- A drone's landing leg plugs into a socket. This piece pulls it home by hand and keeps it there in vibration.
- Datum: the top end of the leg's tube, z up toward the socket.
- Leg: 22 mm tube below z 0. Above it is a flange 27 across from z 0 to 3.
- Socket, with the leg seated: M30 × 1.5 outside thread, anodised aluminium, from z 3 to 15.
- A leg that has missed its cross pin stands 11 mm too far out. It must then be impossible to start the thread.
- The piece stays on the leg when it is off the aircraft. It is slipped on from the top before the flange is fitted.
- Loads: hand tightening and the leg's own weight, under 5 N. The socket's bore takes the bending.
- Sand, water, detergent; 160 needed a year.

This is a union nut: a lip below the flange, a thread above it.

The length follows from the safety rule. With a leg 11 mm out, the socket's thread starts at z 14. The collar ends at z 14 too, so it has nothing to catch. Seated, all 9 mm of its thread, from z 5 to 14, lie over the socket's.

The lip is 4 mm thick with a 22.5 mm eye, and it bears under the 27 mm flange. A groove in the eye holds a 22 × 1.5 O-ring. With 1.2 mm of room it is squeezed by a fifth against the tube, and its drag keeps the collar from shaking loose.

I turn it from black acetal rod, which runs dry on anodised threads and doesn't seize with sand as aluminium on aluminium may. A 3 mm relief lets the threading tool run out. The outside is 34 mm, and the lip tapers to 28. Soapy fingers would slip on a smooth outside against the O-ring's drag, so it has a straight knurl of 1 mm pitch, cut 0.5 mm deep from z 1 to 13; this leaves 1.3 mm of wall over the relief.

CAD program (CadQuery, mm):

```python
"""Leg collar."""

import cadquery as cq

GLAND_DEPTH = 1.2
GLAND_W = 2
SLEEVE_D = 34
SLEEVE_BORE = 28
NUT_THREAD_L = 9
LEG_D = 22
COLLAR_THREAD, COLLAR_RELIEF, COLLAR_LIP, COLLAR_L = 30, (30.4, 3), 4, 14  # M30 x 1.5
COLLAR_RING_Z = -2
KNURL_TEETH, KNURL_DEPTH, KNURL_START, KNURL_END = 107, 0.5, 1, 13  # 1 mm pitch


def turned(profile):
    """Revolves a closed outline of (diameter, place along the axis)."""
    outline = [(d / 2, at) for d, at in profile]
    return cq.Workplane("XZ").polyline(outline).close().revolve(360, (0, 0, 0), (0, 1, 0))


def groove(d, outer, start, width):
    return turned([(d, start), (outer, start), (outer, start + width), (d, start + width)])


COLLAR_OUTLINE = [(SLEEVE_D - 6, -COLLAR_LIP), (SLEEVE_D, 0), (SLEEVE_D, COLLAR_L - 0.5), (SLEEVE_D - 1, COLLAR_L)]
COLLAR_NUT, COLLAR_EYE = COLLAR_L - NUT_THREAD_L, LEG_D + 0.5

collar = turned([*COLLAR_OUTLINE, (COLLAR_THREAD + 1, COLLAR_L), (COLLAR_THREAD, COLLAR_L - 0.5), (COLLAR_THREAD, COLLAR_NUT), (SLEEVE_BORE, COLLAR_NUT),
                 (SLEEVE_BORE, 0), (COLLAR_EYE, 0), (COLLAR_EYE, -COLLAR_LIP)])
collar = collar.cut(groove(SLEEVE_BORE, COLLAR_RELIEF[0], COLLAR_NUT, -COLLAR_RELIEF[1]))
collar = collar.cut(groove(LEG_D, LEG_D + 2 * GLAND_DEPTH, COLLAR_RING_Z - GLAND_W / 2, GLAND_W))  # its O-ring drags on the leg, so that the collar can't shake loose

# straight knurl for soapy fingers
knurl = (
    cq.Sketch()
    .parray(SLEEVE_D / 2, 180 / KNURL_TEETH, 360, KNURL_TEETH)
    .polygon([(-KNURL_DEPTH, 0), (0.1, -0.45), (0.1, 0.45), (-KNURL_DEPTH, 0)])
)
collar = collar.cut(cq.Workplane("XY", origin=(0, 0, KNURL_START)).placeSketch(knurl).extrude(KNURL_END - KNURL_START))

result = collar
```
